A motor controller on an outdoor robot lives in a plastic box that is open at the top. Close it so that meltwater and salt stay out, and so that it can be reopened with a hex key.
- Box rim: 176 × 220 mm, corner radius 8, with a sealing land 6 mm wide.
- Six M4 inserts, from the box's centre at x = ±80 and y = -102, 0 and 102. Each sits in a collar of 8 mm that stands 2 mm above the rim.
- On the land lies a foam gasket, 3 mm thick when free.
- The cover must stay flat enough to press the foam between the screws, up to 160 mm apart.
- Cables pass close above, so it should be thin.
- 20 a year.

A flat plate is enough, because the collars already set the gasket's height: when the screws are tight the plate rests on them, and the foam is squeezed from 3 mm to 2.

The question is stiffness over the 160 mm side that has no middle screw. At an assumed 20 kPa the foam pushes with 0.12 N per mm of its length. A 2 mm steel plate, counting a strip 50 mm wide, bows by about 0.15 mm, small against the 1 mm of squeeze.

So it is 2 mm S235, laser-cut and powder-coated against salt. The outline follows the box, with the same 8 mm corners, and covers the land without overhanging it. Six 4.5 mm holes clear the M4 screws, and their edges bear on the 8 mm collars.

The part in CadQuery (millimetres):

```python
"""Controller lid."""

import cadquery as cq

SIDES = (-1, 1)
CLEARANCE = {3: 3.4, 4: 4.5, 5: 5.5, 6: 6.6, 8: 9, 10: 11, 12: 13}
LID_T = 2
POST_D = 15
CONTROL_BOX = (176, 220, 58)


def lid_holes(size, centre=(0, 0)):
    return [(centre[0] + a * (size[0] - POST_D - 1) / 2, centre[1] + b * (size[1] - POST_D - 1) / 2) for a in SIDES for b in (-1, 0, 1)]


size = CONTROL_BOX

result = (
    cq.Workplane("XY")
    .box(size[0], size[1], LID_T, centered=(True, True, False))
    .edges("|Z")
    .fillet((POST_D + 1) / 2)
    .faces(">Z")
    .workplane(origin=(0, 0, LID_T))
    .pushPoints(lid_holes(size))
    .hole(CLEARANCE[4])
)
```
